A robot's elbow joint is stopped by a steel pin that runs in an arc slot. We need something at each end of the slot for the pin to land on: two per robot, 3,000 a year.

The slot's middle line has a radius of 36 mm round the joint. The slot is 11 mm wide with round ends, and 8 mm deep from the surface of an aluminium casting. The pin is 10 mm thick, and its tip runs 0.7 mm above the slot's floor.

The pin touches half a degree past the working range, where 16.2 mm are left between it and the slot's end, measured straight. The drive can then push with 51 N m. About 3 degrees past the range the castings themselves would meet, so the pin has to be held before that. Slow overruns, up to a fifth of full speed, must do no harm. Indoors, with traces of grease.

The drive pushes the pin with 51 ÷ 0.036 = 1,420 N. Soft rubber would be squeezed flat, so this is a hard polyurethane, TPU of 70 Shore D, moulded as a small block.

It is 9 mm wide and 7 high, which gives about 63 mm² and, as a mean over the block, 22 MPa. One end is round and lies in the slot's round end, held by glue. The other is flat and faces the pin. The slot is 2 mm wider than the block. That room matters, because a hard elastomer hardly changes volume and has to bulge sideways.

From first touch to the castings there are 2.5 degrees, or 1.6 mm at this radius. The block is 16 mm long, so it may shorten by a tenth. Whether it holds at that must be tested. The round pin presses harder where it touches: it reaches only 6.3 mm of the block's height, and even 1.6 mm deep it covers a strip just 7.3 mm wide. That is 46 mm², and 31 MPa at best, so the test must also show whether the pin leaves a dent. The top stays 1 mm below the casting's surface, and the sides taper by 1 degree to leave the mould.

CAD program (CadQuery, mm):

```python
"""Stop buffer. It lies on the slot's floor at z = 0, with the middle of its round end at the origin and its flat end toward +x.

The slot depth of 8.5 in the A3 row includes the 0.5 mm running gap above the casting.
"""

import cadquery as cq

STOP = dict(A2=dict(r=38, angle=180, d=14, shank=20, head=(22, 1), slot=15.5, depth=14.5, buffer=(13, 18, 13), core=(8, 2, 8.5)),
            A3=dict(r=36, angle=180, d=10, shank=10, head=(12, 1.6), slot=11, depth=8.5, buffer=(9, 16, 7)),
            A5=dict(r=26, angle=215, d=6, shank=6, head=(11, 1.6), slot=7, depth=8.5, buffer=(5.5, 12, 7)))
s = STOP["A3"]

width, length, height = s["buffer"]
buffer = (
    cq.Workplane("XY")
    .moveTo(0, -width / 2)
    .lineTo(length - width / 2, -width / 2)
    .lineTo(length - width / 2, width / 2)
    .lineTo(0, width / 2)
    .threePointArc((-width / 2, 0), (0, -width / 2))
    .close()
    .extrude(height, taper=1)
)
if "core" in s:
    core = (
        cq.Workplane("XY")
        .center((length - width) / 2, 0)
        .slot2D(*s["core"][:2])
        .extrude(s["core"][2], taper=1)
    )
    buffer = buffer.cut(core)

result = buffer
```
